Cools the 30 W computer of a sealed mapping unit that flies under a drone.

- The computer presses on the inside of a flat aluminium roof, over an area 68 mm wide and 40 mm long. The sink sits on the outside, in an open well.
- Room in the well: 84 mm wide, 40 mm from the front wall to the fans, 17 mm deep. Two screw bosses, 71.4 mm apart, narrow it near the fans.
- Two blowers at the rear push air forward along the well; the air leaves through a grille below. Reckon with 40 W/m²K on the surfaces.
- In air of 45 °C the sink must stay below 90 °C.
- The roof must not be drilled.
- Rain and dust get in. 150 a year.

At 45 K above the air, 30 W needs 30 / (40 x 45) = 0.0167 m² of surface. A bare plate in this room has a fifth of that, so it takes fins, running front to back with the air.

The sink is 70 mm wide to pass the bosses, 36 mm long and 16.5 mm high. Eighteen fins, 1 mm thick, stand on a 2 mm base with 3.1 mm gaps, wide enough to let dust through. Fins and floor offer 0.0207 m², so the sink runs 36 K above the air, or 81 °C on the hottest day.

This is a constant section, so I saw it from a finned extrusion of aluminium 6063-T6. Only the length is cut, which suits 150 a year. The flat base is bonded to the roof with heat-conducting epoxy, and no hole breaks the seal. Anodising protects it in the wet.

The part in OpenSCAD (millimetres):

```openscad
// Heat sink.

$fn = 96;

sink_size = [70, 36, 16.5];
sink_base = 2;
fins = 18;
fin_t = 1;

wide = sink_size[0];
long = sink_size[1];
high = sink_size[2];
pitch = (wide - fin_t) / (fins - 1);

module sink() {
    union() {
        translate([-wide / 2, 0, -sink_base])
            cube([wide, long, sink_base]);
        for (i = [0 : fins - 1])
            translate([i * pitch - wide / 2, 0, -high])
                cube([fin_t, long, high - 1]);
    }
}

sink();
```
